A castor's pedal must stop wheel and swivel together. This rocking piece passes its push to both.

Origin at its 4 mm pin; x forward, z up, in mm:
- fork sides 30 apart; deck underside z 4.5;
- wheel: centre (10, −29.5), radius 25, 22 wide, hard rubber;
- fixed lock ring on the swivel axis, x 32: radius 18, underside z 2.9, twelve notches 4 wide with floors at radius 14.7; a pair lies 15° either side of the middle;
- pedal: two noses of radius 1.5, 12.5 to 14.5 off the middle, moving from (−12.7, −6.2) to (−8.5, −4.4) about (−13, 0.5);
- return spring round the pin at mid-width: 6.6 across, 4.2 wide, one leg pressing down in front.

Duty:
- hold a wheel pull of 80 N;
- 320 N sideways at the ring;
- 10,000 lockings, mostly starting between notches;
- free, at least 1.5 from the tread.

500,000 a year.

Mostly no notch is in line when the pedal goes down, so the piece must be a spring as well as a lever. I make it from 1.2 mm C45 strip in a progressive die, then harden it to 48 HRC and blacken it.

Two eyes, curled 300° from the strip, hang it on the pin. Behind them a wide ramp falls from a rounded crest, where the pedal's noses ride. Beyond, a shoe 15.2 mm wide runs down behind the wheel. Four dimples, 1 mm high, bite the tread; free, they clear it by 2.4 mm.

In front, an arm tapers to a waist 7.9 mm wide and ends in two teeth, each 3 mm wide for the 4 mm notches. Free, they lie 0.8 mm below the ring. Slits part the arm from the eyes, so it can bend by itself; their roots are wide and round, because the bending peaks there.

A window of 8 × 4.8 mm takes the spring. The 80 N hold depends on tread wear and pin play, and needs testing.

The part in CadQuery (millimetres):

```python
"""Brake leaf, drawn with its plate level and its origin on the pin.

In the castor, when free, it is turned 13.6 degrees about the pin (LEAF_TILT), front end up.
"""

from math import cos, radians, sin, tan
import cadquery as cq


def polar(length, angle):
    return cq.Vector(length * cos(radians(angle)), length * sin(radians(angle)))


PIN_PLAY = 0.1
FORK_T = 2
FORK_HALF = 17
INSIDE = FORK_HALF - FORK_T
NOTCHES = 12
RIVET_D = 4
PIN_HOLE = RIVET_D + PIN_PLAY
LEAF_T, LEAF_HALF, LEAF_BEND, RAMP_TILT, RAMP_L = 1.2, INSIDE - 0.3, 1.8, 54, 3.8
LEAF_TILT = 13.6
CREST_X = -8.9
CREST_R = 2.8
RAMP_RUNS = [(RAMP_TILT - LEAF_TILT, CREST_R), RAMP_L]
SHOE_W, WING_R = 15.2, 0.5
SHOE_FILLET = 5  # where the shoe leaves the wide ramp
SHOE_RUNS = [*RAMP_RUNS, 2.5, (22, LEAF_BEND), 1.3, (-11, LEAF_BEND), 12.6]
DIMPLE_D, DIMPLE_H, DIMPLES_ALONG, DIMPLES_ACROSS = 1.2, 1, (3.8, 9), 8
EYE_R, EYE_WRAP, EYE_FROM = PIN_HOLE / 2, 300, 11
ARM_L, ARM_HALF, WAIST = 17.2, 4.9, (9, 3.8, 5)  # the lock arm tapers to a waist (x, half width before rounding, radius)
SLIT_ROOT, ARM_FILLET, EYE_FILLET = -2.6, 3.5, 2.5  # wide, round slits part the arm from the eyes
WINDOW_ENDS, WINDOW_W, WINDOW_R = (-3.2, 4.8), 4.8, 1  # for the spring
TOOTH_R, TOOTH_L, TOOTH_W = 16, 3.8, 3  # two teeth straddle a land of the lock ring, and reach in to this radius from the swivel axis
TOOTH_TIP = cq.Vector(ARM_L, polar(TOOTH_R, 180 / NOTCHES).y)
TOOTH = [TOOTH_TIP + polar(-back, -180 / NOTCHES) + polar(side * TOOTH_W / 2, 90 - 180 / NOTCHES)
         for back, side in ((TOOTH_L, -1), (0, -1), (0, 1), (TOOTH_L, 1))]
ARM_EDGE = [*[(p.x, p.y, radius) for p, radius in zip(TOOTH, (1, 0.5, 0.5, 0))], WAIST,
            (SLIT_ROOT, ARM_HALF, ARM_FILLET), (SLIT_ROOT, EYE_FROM, EYE_FILLET)]


def both_sides(workplane, half):
    """Half an outline through corners (u, v, radius), closed by its mirror image about the u axis."""
    corners = half + [(u, -v, radius) for u, v, radius in half[::-1]]
    points = [cq.Vector(u, v) for u, v, _ in corners]
    outline = workplane
    for i, (point, (_, _, radius)) in enumerate(zip(points, corners)):
        back = (points[i - 1] - point).normalized()
        ahead = (points[(i + 1) % len(points)] - point).normalized()
        half_angle = back.getAngle(ahead) / 2
        setback = radius / tan(half_angle)
        start = point + back * setback
        outline = outline.lineTo(start.x, start.y) if i else outline.moveTo(start.x, start.y)
        if radius:
            middle = point + (back + ahead).normalized() * (radius / sin(half_angle) - radius)
            end = point + ahead * setback
            outline = outline.threePointArc((middle.x, middle.y), (end.x, end.y))
    return outline.close()


def bent(x, heading, runs):
    """Section of a strip that leaves the leaf's plate at x, and the plane of its tip."""
    at = cq.Vector(x, -EYE_R - LEAF_T / 2)
    stations = [(at, heading)]  # the start, then the middle and end of each run
    for run in runs:
        if isinstance(run, tuple):
            turn = run[0]
            step = 2 * (run[1] + LEAF_T / 2) * sin(radians(abs(turn) / 4))
        else:
            turn, step = 0, run / 2
        for _ in range(2):
            at = at + polar(step, heading + turn / 4)
            heading += turn / 2
            stations.append((at, heading))
    left = [p + polar(LEAF_T / 2, angle + 90) for p, angle in stations]
    right = [p + polar(LEAF_T / 2, angle - 90) for p, angle in stations]

    def follow(outline, runs, middles, ends):
        for run, middle, end in zip(runs, middles, ends):
            if isinstance(run, tuple):
                outline = outline.threePointArc((middle.x, middle.y), (end.x, end.y))
            else:
                outline = outline.lineTo(end.x, end.y)
        return outline

    section = cq.Workplane("XZ").moveTo(left[0].x, left[0].y)
    section = follow(section, runs, left[1::2], left[2::2])
    section = section.lineTo(right[-1].x, right[-1].y)
    section = follow(section, runs[::-1], right[-2::-2], right[-3::-2]).close()
    way = polar(1, heading)
    tip = cq.Plane(origin=(at.x, 0, at.y), xDir=(-way.x, 0, -way.y), normal=(-way.y, 0, way.x))
    return section, tip


shoe, shoe_tip = bent(CREST_X, 180, SHOE_RUNS)
leaf = shoe.extrude(2 * LEAF_HALF).translate((0, LEAF_HALF, 0))

# the wide ramp ends, and the shoe runs on
ramp_tip = bent(CREST_X, 180, RAMP_RUNS)[1]
leaf = leaf.intersect(
    both_sides(
        cq.Workplane(ramp_tip).workplane(offset=-10),
        [(-20, SHOE_W / 2, 0), (0, SHOE_W / 2, SHOE_FILLET), (0, LEAF_HALF, WING_R), (10, LEAF_HALF, 0)],
    ).extrude(20)
)

plate = both_sides(
    cq.Workplane("XY", origin=(0, 0, -EYE_R)),
    [*ARM_EDGE, (0, EYE_FROM, 0), (0, LEAF_HALF, 0), (CREST_X, LEAF_HALF, 0)],
).extrude(-LEAF_T)
window = (
    cq.Workplane("XY", origin=(sum(WINDOW_ENDS) / 2, 0, -EYE_R))
    .rect(WINDOW_ENDS[1] - WINDOW_ENDS[0], WINDOW_W)
    .extrude(-LEAF_T)
    .edges("|Z")
    .fillet(WINDOW_R)
)
leaf = leaf.union(plate.cut(window))

eye = bent(0, 0, [(EYE_WRAP, EYE_R)])[0].extrude(LEAF_HALF - EYE_FROM)
for y in (-EYE_FROM, LEAF_HALF):
    leaf = leaf.union(eye.translate((0, y, 0)))

dimple = cq.Solid.makeCone(DIMPLE_D / 2 + DIMPLE_H, DIMPLE_D / 2, DIMPLE_H)


def dimples(lift):
    return (
        cq.Workplane(shoe_tip)
        .workplane(offset=lift)
        .pushPoints([(x, side * DIMPLES_ACROSS / 2) for x in DIMPLES_ALONG for side in (-1, 1)])
        .eachpoint(lambda loc: dimple.moved(loc), True)
    )


leaf = leaf.union(dimples(LEAF_T / 2)).cut(dimples(-LEAF_T / 2))

result = leaf
```
